At the upper end of a robot's forearm this part straddles an arm's boss and holds a carbon tube. Measured from the elbow pin's axis and middle plane, the pin is 7.99 mm thick, the bushes it clamps are 31.0 mm long in all with 28 mm caps, the arm beside them is 30 mm thick, and the pin's 14 mm collar and nut need flat seats 41 mm apart; the tube is 12 mm outside, starts at 31.4 mm and has a cross hole at 48 mm for a 3 mm pin. The joint swings through 70°, sees up to 550 N along the tube in a jam and 20.5 N m of tilt from a push on the tool, is wiped wet, and 200 are needed a year.

One piece avoids a joint between fork and sleeve, so I turn the whole outline from 7075 bar. The head is 43 mm across, with a cone down to an 18 mm sleeve. Milling then cuts the sides to a 15 mm neck and opens the slot.

The slot is 31.06 mm wide, so the bushes slip in. The nut closes the last 0.06 mm. An ear is 5 mm thick under the pin's seat and 6 mm at its root. If one ear does all of that over 17.5 mm, its root bends with 1.5 × 71,000 × 6 × 0.06 / 17.5² = 125 MPa, which is acceptable. The slot's root at 17.5 mm clears the caps by 3.5 mm.

The tube's socket is 12.2 mm wide and 23 mm deep. In a jam the glue sees 550 / (π × 12 × 22.6) = 0.65 MPa. The tilt loads it more: as shear along the tube, 20,500 / (π × 6² × 22.6) = 8.0 MPa, where a structural epoxy bears about 20 MPa. The cross pin is a backup.

The ears are reamed in line. The round head leaves each seat's flat 13 mm wide, so the 14 mm collar overhangs it by 0.5 mm on each side and loses about 4% of its bearing area. A fine line is scribed along the sleeve's front and rear.

The part in FreeCAD (millimetres):

```python
"""Elbow fork."""

import math

import FreeCAD as App
import Part
from FreeCAD import Vector

DOWEL_PRESS = 0.02  # dowel holes are reamed so much under size
GLUE_PLAY = 0.2
SLOT_PLAY = 0.06  # of the bushes between the ears, until the nut closes it, which bends an ear with about 125 MPa
EDGE = 0.3
BOSS_THICK = 25
ARM_BEARING, ARM_SHIM = (12, 24, 6, 26.5, 1.5), (12.1, 15, 0.5)  # F6901-2RS
CAP_THICK = 1
ELBOW_PIN_D = 8
PIN_NUT_D = 14
TUBE_D = 12
SLEEVE_D, SLEEVE_CHAMFER, CROSS_PIN, CROSS_PIN_INSET = 18, 0.8, 3, 6
FORK_WIDTH, FORK_CONE, FORK_LENGTH, FORK_BLEND = 15, (20, 27), 54, 8
SEAM_START, SEAM_DEPTH = 30.5, 0.3  # a line along the front and the rear of each fork's sleeve
FORK_D, FORK_ROOT, FORK_SEAT, FORK_FACE = 43, 17.5, 31, 20.5
ELBOW_CAP = BOSS_THICK / 2 + ARM_BEARING[4] + ARM_SHIM[2] + CAP_THICK  # the outer faces of the bushes
ELBOW_SLOT = 2 * ELBOW_CAP + SLOT_PLAY
ORIGIN, X, Y, Z = Vector(0, 0, 0), Vector(1, 0, 0), Vector(0, 1, 0), Vector(0, 0, 1)


def polar(radius, angle):
    return Vector(radius * math.cos(math.radians(angle)), radius * math.sin(math.radians(angle)), 0)


def round_circles(circles):
    """The face inside a band that runs anticlockwise round circles (x, y, radius); it passes a negative radius on the hollow side."""
    runs = []
    for (x0, y0, r0), (x1, y1, r1) in zip(circles, circles[1:] + circles[:1]):
        heading = math.degrees(math.atan2(y1 - y0, x1 - x0) - math.asin((r1 - r0) / math.hypot(x1 - x0, y1 - y0)))
        runs.append((Vector(x0, y0, 0) + polar(r0, heading - 90), Vector(x1, y1, 0) + polar(r1, heading - 90), heading))
    edges = []
    for (start, end, heading), following, (x, y, r) in zip(runs, runs[1:] + runs[:1], circles[1:] + circles[:1]):
        edges.append(Part.LineSegment(start, end).toShape())
        if r:
            if r > 0:
                halfway = heading + (following[2] - heading) % 360 / 2
            else:
                halfway = heading - (heading - following[2]) % 360 / 2
            middle = Vector(x, y, 0) + polar(r, halfway - 90)
            edges.append(Part.Arc(end, middle, following[0]).toShape())
    return Part.Face(Part.Wire(edges))


def polygon_face(corners):
    return Part.Face(Part.makePolygon(corners + corners[:1]))


def through_hole(diameter, depth, mouth=EDGE):
    """A hole down from z = 0, chamfered at its mouth."""
    r = diameter / 2
    points = [(0, 0), (r + mouth, 0), (r, -mouth), (r, -depth), (0, -depth)]
    return polygon_face([Vector(a, 0, b) for a, b in points]).revolve(ORIGIN, Z, 360)


def tube_socket(length, depth, outside, tube, chamfer_size):
    """(length, radius) corners of a sleeve's mouth and of the bore that a tube is bonded in."""
    bore = (tube + GLUE_PLAY) / 2
    return [(length - chamfer_size, outside / 2), (length, outside / 2 - chamfer_size), (length, bore + EDGE), (length - EDGE, bore), (length - depth, bore), (length - depth, 0)]


def cross_pin_hole(length):
    return Part.makeCylinder((CROSS_PIN - DOWEL_PRESS) / 2, 2 * SLEEVE_D, Vector(length - CROSS_PIN_INSET, 0, -SLEEVE_D))


FORK_PROFILE = [(FORK_CONE[0], FORK_D / 2), (FORK_CONE[1], SLEEVE_D / 2), *tube_socket(FORK_LENGTH, FORK_LENGTH - FORK_SEAT, SLEEVE_D, TUBE_D, SLEEVE_CHAMFER)]
FORK_FLARE = (FORK_CONE[1] + 5, SLEEVE_D / 2 + 1.8)  # where the side faces have run out of the cone
FORK_LEAD_IN = 1
ELBOW_FORK = dict(eye=FORK_WIDTH / 2, slot=ELBOW_SLOT, face=FORK_FACE, spot=PIN_NUT_D + 3)


def fork_outline(eye):
    """As seen along the pin."""
    side = FORK_WIDTH / 2 + FORK_BLEND
    half = [(FORK_LENGTH + 1, FORK_FLARE[1], 0), (*FORK_FLARE, 0), (FORK_CONE[0], side, -FORK_BLEND)]
    return [(0, 0, eye), *[(x, -y, r) for x, y, r in half[::-1]], *half]


def sleeve_seam():
    """A vee along x, with its root on the origin."""
    rise = 2 * SEAM_DEPTH
    vee = polygon_face([ORIGIN, Vector(0, rise, rise), Vector(0, -rise, rise)]).extrude(X * FORK_LENGTH)
    end = polygon_face([ORIGIN, Vector(0, rise, rise), Vector(0, 0, rise)]).revolve(ORIGIN, Z, 180)
    return vee.fuse(end).removeSplitter()


def fork(eye, slot, face, spot):
    """Origin on the pin, which lies along z; the tube leaves along +x."""
    profile = [(-eye - 1, 0), (-eye - 1, FORK_D / 2), *FORK_PROFILE]
    piece = polygon_face([Vector(a, b, 0) for a, b in profile]).revolve(ORIGIN, X, 360)
    outline = round_circles(fork_outline(eye)).translated(Z * -FORK_D)
    piece = piece.common(outline.extrude(Z * (2 * FORK_D)))

    flank = [(-eye - 1, slot / 2 + FORK_LEAD_IN + 1), (FORK_LEAD_IN - eye, slot / 2), (FORK_ROOT, slot / 2)]
    corners = [(x, -z) for x, z in flank] + flank[::-1]
    gap = polygon_face([Vector(x, -FORK_D, z) for x, z in corners])
    piece = piece.cut(gap.extrude(Y * (2 * FORK_D)))

    spot_face = Part.makeCylinder(spot / 2, FORK_D - face, Vector(0, 0, face))
    seam = sleeve_seam().translated(Vector(SEAM_START, 0, SLEEVE_D / 2 - SEAM_DEPTH))
    for feature in (spot_face, seam):
        piece = piece.cut(feature).cut(feature.rotated(ORIGIN, X, 180))
    return piece.cut(cross_pin_hole(FORK_LENGTH)).removeSplitter()


def make_elbow_fork():
    pin_hole = through_hole(ELBOW_PIN_D, 2 * FORK_FACE).translated(Z * FORK_FACE).rotated(ORIGIN, X, 180)
    return fork(**ELBOW_FORK).cut(pin_hole).removeSplitter()


result = make_elbow_fork()
Part.show(result)
```
